- Slides radially in a gripper and carries a finger; two more stand at 120° to it. Datum: sole z = 0; radius from the gripper's axis.
- Outer face at radius 37 closed, 43 open.
- Guide: greased aluminium T-slot, 14.02 mm wide, 7.52 mm high, mouth 7.55 mm, rails up to z = 12.1. It runs from the middle to radius 33.4.
- Drive: a round crank tip, 6 mm in diameter, 8 mm wide, from below. Its centre moves from radius 18.5 to 24.5, at z = 2.0 to 2.4. Normally up to 491 N, at worst 1,964 N.
- Finger, on the inner or outer face: M5 screws at z = 31.5 and 21.5, 7 mm centring sleeves.
- Cap over the guide: roof underside at z = 14; notch 15 mm wide, ending at radius 24.3.
- Bears 250 N upward or downward and 24 N m about each axis.
- Indoors, uncoated; 9,000 a year.

A jaw needs hard slides, threads and a clean bare surface. Stainless steel 420 is investment cast close to shape, since 9,000 a year repay the wax die. It is then milled at the finger faces, hardened and ground on the guides.

The foot runs 35 mm inward, almost to the axis, because guided length resists the finger's tilt. Mitres on the tail let the three jaws meet. Side grooves leave a 7 mm neck, and the tail stays 13.5 mm high to fit under the cap.

The post is 14 × 12 mm. The neck is weaker: I estimate 470 MPa under 24 N m about the slide, to be tested.

A slot across the sole, 6.04 mm wide and 5.7 mm deep, takes the crank tip. The tip can rise and fall in it while the jaw runs straight. The slot's flared mouth draws the jaw into place at assembly. Sleeve seats 1.6 mm deep on both faces accept fingers either way.

The part in CadQuery (millimetres):

```python
"""Jaw."""

import math
import cadquery as cq

stroke = 6
edge = 0.3
jaw_w, jaw_t, jaw_h = 14, 12, 36.5
jaw_face_r = 37
jaw_l, tail_h, tail_r, mitre_gap = 35, 13.5, 1.5, 0.6  # the I-section runs on under the cap to the middle
foot_h, groove_h, neck_w, groove_r, shoulder_r = 7.5, 5, 7, 0.3, 0.6
heel_chamfer, jaw_edge = 1.5, 0.2
finger_d, finger_spacing, finger_drop = 5, 10, 5
finger_zs = (jaw_h - finger_drop, jaw_h - finger_drop - finger_spacing)
sleeve_d, sleeve_depth = 7, 1.6
pivot_r = 21.5
jaw_tip_d = 6
lever_play = 0.04
jaw_tip_r = pivot_r - stroke / 2
drive_slot_x, drive_slot_w, drive_slot_depth, drive_slot_lead = jaw_tip_r - jaw_face_r, jaw_tip_d + lever_play, 5.7, 0.9  # across the jaw's sole


def jaw_body(stock=0):
    """Post and grooved slide, with stock on the faces that are machined. Origin: under the middle of the outer face."""
    top, inner, tail, half = jaw_h + stock, -jaw_t - stock, tail_h + stock, jaw_w / 2 + stock
    body = (
        cq.Workplane("XZ")
        .polyline([(stock, -stock), (stock, top), (inner, top), (inner, tail), (-jaw_l, tail), (-jaw_l, -stock)])
        .close()
        .extrude(half, both=True)
        .edges(cq.selectors.NearestToPointSelector((inner, 0, tail)))
        .fillet(tail_r - stock)
        .edges("(|Z exc <X) or >Z")
        .chamfer(jaw_edge + 2 * stock)
    )
    # Mitres at which the three tails pass each other; they lead the jaw in and end its way
    for a in (-60, 60):
        body = body.cut(
            cq.Workplane("XY")
            .box(jaw_l, jaw_w, 2 * jaw_h)
            .translate((0, math.copysign(jaw_w - mitre_gap, a) / 2, 0))
            .rotate((0, 0, 0), (0, 0, 1), a)
            .translate((-jaw_face_r, 0, 0))
        )
    body = body.edges("<Z").sort(lambda e: e.Center().x)[:3].chamfer(edge + stock)
    # The heel's chamfer; the slot for the lever's tip
    heel = (
        cq.Workplane("XZ")
        .transformed(rotate=(0, 0, 45))
        .rect(jaw_t, heel_chamfer * math.sqrt(2))
        .extrude(jaw_w, both=True)
    )
    slot = (
        cq.Workplane("XZ", origin=(drive_slot_x, 0, 0))
        .slot2D(2 * (drive_slot_depth - stock), drive_slot_w - 2 * stock, 90)
        .extrude(jaw_w, both=True)
    )
    lead = (
        cq.Workplane("XZ", origin=(drive_slot_x, 0, 0))
        .polygon(4, drive_slot_w + 2 * drive_slot_lead)
        .extrude(jaw_w, both=True)
    )
    body = body.cut(heel).cut(slot).cut(lead)
    # Guide grooves; the lower flank is the ground bearing face
    groove = (
        cq.Workplane("XY")
        .box(2 * jaw_l, jaw_w - neck_w, groove_h - stock, centered=(True, True, False))
        .translate((0, jaw_w / 2, foot_h + stock))
        .edges("|X and <Z")
        .fillet(groove_r)
        .edges("|X and >Z")
        .fillet(shoulder_r)
    )
    return body.cut(groove).cut(groove.mirror("XZ"))


jaw = jaw_body()
finger_points = [(z, 0) for z in finger_zs]
for x, way in ((0, 1), (-jaw_t, -1)):
    face = cq.Workplane(cq.Plane(origin=(x, 0, 0), xDir=(0, 0, 1), normal=(way, 0, 0)))
    jaw = (
        jaw.copyWorkplane(face)
        .pushPoints(finger_points)
        .cskHole(sleeve_d, sleeve_d + 2 * jaw_edge, 90, sleeve_depth)
    )
jaw = jaw.pushPoints(finger_points).hole(finger_d, jaw_t)

result = jaw
```
